- Lifts a third of a 19.4 g indoor flying toy: at least 6.5 gf, with some reserve for climbing.
- Turns anticlockwise seen from above, at 50,000 rpm.
- Datum: the motor's end face, z up along the shaft.
- Shaft: plain, 0.8 mm across, ending at z 3.4. A fixed bearing boss 2 mm across stands up to z 0.3.
- Motor torque: 0.35 mN m running, 1.5 mN m at stall.
- Guard above: flat inner face at z 4.56; it can be pressed down by a finger.
- Guard posts: nearest face 14.1 mm from the axis. Keep 1 mm clear.
- Below z 0, the space outside the 6 mm motor can is free for 6 mm.
- It hits furniture and floors, and sees room humidity.
- Quantity: 600,000 a year.

At 50,000 rpm the blades mostly have to hold themselves together. A blade of about 0.04 g with its centre of mass 7 mm out pulls with 0.04 g × 7 mm × (5,236 rad/s)² = 8 N. The root is therefore 0.95 mm thick and level with that centre of mass, which keeps bending low. The plain pull is about 6 MPa over 1.4 mm², and the bending that remains is estimated to double it; PA6 stands about 45 and is tough in a crash.

The three blades reach 13.1 mm, which leaves 1.0 mm to the posts. From 7 mm outward their angle falls from 29° to 17°, a pitch of about 25 mm a turn. Sections are flat underneath and 0.45 to 0.75 mm thick from 4 mm outward, so that injection moulding fills them.

The hub is 2.8 mm across and 2.8 mm high. Flush with the shaft's end, it clears the motor's boss by 0.3 mm and the guard by 1.2 mm. A 0.74 ± 0.03 mm bore grips the plain shaft with 0.03 to 0.09 mm of interference, and a cone at its foot starts it on the shaft.

The part in CadQuery (millimetres):

```python
"""Propeller."""

import cadquery as cq
from math import cos, radians, sin, tan

LEAD_IN = 0.3
PROP_HUB_D, PROP_HUB_H, PROP_NOSE_R = 2.8, 2.8, 0.45
PROP_BORE = 0.74
BLADES, NOSE_R, TAIL_R = 3, 0.18, 0.13
BLADE = (  # thinner sections wouldn't fill
    (1.0, 0.9, -0.9, 1.2, 28, 0.95),  # the root is stout, and lies level with the blade's centre of mass, whose pull it takes
    (1.6, 1.1, -1.1, 1.25, 28, 0.95),
    (2.5, 1.3, -1.3, 1.45, 30, 0.85),
    (4.0, 1.8, -2.4, 1.85, 34, 0.7),
    (5.5, 2.0, -3.7, 1.85, 32, 0.7),
    (7.0, 2.15, -4.4, 1.85, 29, 0.72),
    (8.5, 2.2, -3.8, 1.85, 25, 0.75),
    (10.0, 2.2, -2.9, 1.85, 22, 0.75),
    (11.5, 2.1, -1.9, 1.85, 19, 0.7),
    (12.5, 1.6, -1.3, 1.7, 18, 0.6),
    (13.05, 0.8, -0.7, 1.45, 17, 0.45),
)


def polar(r, angle):
    return r * cos(radians(angle)), r * sin(radians(angle))


def blade_edges(station):
    """The centres of the round nose and the round tail, which both lie on the flat underside."""
    _, lead, trail, top, angle, _ = station
    run = lead - NOSE_R - trail - TAIL_R
    return cq.Vector(lead - NOSE_R, top), cq.Vector(trail + TAIL_R, top - run * tan(radians(angle)) - (NOSE_R - TAIL_R) / cos(radians(angle)))


def blade_section(station):
    """A flat-bottomed aerofoil, rounded at both edges."""
    r, *_, angle, thick = station
    nose, tail = blade_edges(station)
    way = lambda turn: cq.Vector(*polar(1, angle + turn))  # 0 is forward along the chord, 90 is up
    foot = [nose + way(-90) * NOSE_R, tail + way(-90) * TAIL_R]
    return (
        cq.Workplane("YZ", origin=(r, 0, 0))
        .moveTo(foot[0].x, foot[0].y)
        .lineTo(foot[1].x, foot[1].y)
        .threePointArc(tail + way(180) * TAIL_R, tail + way(100) * TAIL_R)
        .threePointArc(foot[0] * 0.6 + foot[1] * 0.4 + way(90) * thick, nose + way(75) * NOSE_R)
        .threePointArc(nose + way(0) * NOSE_R, foot[0])
        .close()
        .val()
    )


def make_propeller():
    """Turns anticlockwise, seen from above. Origin: the foot of the hub."""
    blade = cq.Workplane(obj=cq.Solid.makeLoft([blade_section(station) for station in BLADE]))
    propeller = (
        cq.Workplane("XY")
        .circle(PROP_HUB_D / 2)
        .extrude(PROP_HUB_H)
        .faces(">Z")
        .edges()
        .fillet(PROP_NOSE_R)
        .rotate((0, 0, 0), (0, 0, 1), 180 / BLADES)
    )
    for i in range(BLADES):
        propeller = propeller.union(blade.rotate((0, 0, 0), (0, 0, 1), i * 360 / BLADES))
    bore = cq.Workplane("XY").circle(PROP_BORE / 2).extrude(PROP_HUB_H)
    lead_in = cq.Workplane(obj=cq.Solid.makeCone(PROP_BORE / 2 + 0.2, PROP_BORE / 2, LEAD_IN))
    return propeller.cut(bore).cut(lead_in)


result = make_propeller()
```
